- Binds the loose steel sheets of a transformer yoke into a firm stack; four on each yoke.
- Section to be bound, from the yoke's axis: a stack 141 deep. Its outer half is filled out square, up to 72.5. Its inner half steps in: sheets 145, 130, 110, 85 and 55 wide reach depths of 45, 78, 105, 126 and 141.
- Each must hold 3 kN of tension for life.
- The yoke carries the core's whole flux: any closed loop round it sees 5.77 V.
- At the sides it lies in slots of a clamp's liner, 24 wide and 2 deep, and must not take the clamp's load.
- Surroundings: oil at up to about 100 °C, after drying at 110 °C.
- Quantity: 8,000 a year.

A steel band would be a short-circuited turn: 5.77 V round a loop half a metre long would drive a huge current. So the band must insulate. I use resin-glass tape, wound in place under tension.

At 20 wide and 1.5 thick the section is 30 mm², and 3 kN loads it to 100 MPa along the fibres. It leaves 2 mm free on each side in the 24 slot and 0.5 mm in depth, so the clamp bears on its liner and not on the band.

The band lies flat on the square outer half and runs straight from step to step on the inner half. That outline is convex everywhere, so taut tape touches every step's corner and presses all five widths of sheet. The resin cures while the core is dried at 110 °C, so it needs no oven run of its own.

CAD program (CadQuery, mm):

```python
"""Yoke band. The yoke's axis is z; its outer half, which is filled out square, lies toward +y."""

import cadquery as cq

PACKETS = [(145, 45), (130, 78), (110, 105), (85, 126), (55, 141)]  # strip width, depth over that step
CORE_W = PACKETS[0][0]
CORE_D = PACKETS[-1][1]
BAND_W = 20
BAND_T = 1.5

half = [*[(depth / 2, -width / 2) for width, depth in PACKETS], (CORE_D / 2, CORE_W / 2)]
girth = half + [(-x, y) for x, y in reversed(half)]

core = cq.Workplane("XY", origin=(0, 0, -BAND_W / 2)).polyline(girth).close().extrude(BAND_W)
band = (
    cq.Workplane("XY", origin=(0, 0, -BAND_W / 2))
    .polyline(girth)
    .close()
    .offset2D(BAND_T, "arc")
    .extrude(BAND_W)
    .cut(core)
)

result = band
```
